Servos are screwed into the plastic thighs of a walking robot. Plastic creeps under a screw head, and the joint would work loose. This small part takes the clamp force instead.

- It stands on the servo's lug face, in a 3.8 mm hole in the thigh.
- The hole widens to 4.8 mm from 3.0 mm above the lug face.
- An M2 × 10 socket screw passes through it into a lug thread 7 mm deep. The head is 3.8 mm across.
- Clamp force: about 300 N. Side load: up to about 80 N when the servo stalls.
- It must stay in the thigh when the servo is taken out.
- Need: 96 a year.

The screw has to clamp through metal, from its head down to the servo. A turned sleeve does that. Brass C360 cuts cleanly at this size and comes off the bar finished in one chucking.

It is 3.5 mm long, so the 10 mm screw reaches 6.5 mm into the 7 mm thread without bottoming. The 2.05 mm bore guides the screw closely. But the fillet under the screw's head can be 2.6 mm across, so on a sharp-edged bore the head would ride on the edge and not lie flat. The flange end of the bore therefore has a 45° countersink, 2.7 mm across; turned flange first, the sleeve still needs only one chucking. The body is 3.6 mm, leaving 0.1 mm all round for adhesive, which keeps the sleeve in the thigh at service.

A flange of 4.6 × 0.5 mm carries the whole screw head and rests over the step in the hole, so the thigh is held too. The lower end has a 0.3 mm chamfer for entry. The ring left there has 3.8 mm² of contact, and 300 N gives about 80 MPa, which brass bears easily. Whether the servo's glass-filled nylon lug creeps under it is to be tested.

The model, in FreeCAD:

```python
"""Lug sleeve."""

import FreeCAD as App
import Part
from FreeCAD import Vector

LEAD_IN = 0.3
SLEEVE_D, SLEEVE_BORE, SLEEVE_L, SLEEVE_FLANGE = 3.6, 2.05, 3.5, (4.6, 0.5)  # the screws clamp these, never the thigh
SLEEVE_SINK = 2.7  # countersink that clears the fillet under the screw's head

bore, sink, r, (flange, lip) = SLEEVE_BORE / 2, SLEEVE_SINK / 2, SLEEVE_D / 2, SLEEVE_FLANGE
profile = Part.makePolygon([
    Vector(bore, 0, 0),
    Vector(r - LEAD_IN, 0, 0),
    Vector(r, 0, LEAD_IN),
    Vector(r, 0, SLEEVE_L - lip),
    Vector(flange / 2, 0, SLEEVE_L - lip),
    Vector(flange / 2, 0, SLEEVE_L),
    Vector(sink, 0, SLEEVE_L),
    Vector(bore, 0, SLEEVE_L - sink + bore),
    Vector(bore, 0, 0),
])
sleeve = Part.Face(profile).revolve(Vector(0, 0, 0), Vector(0, 0, 1), 360)

result = sleeve
Part.show(result)
```
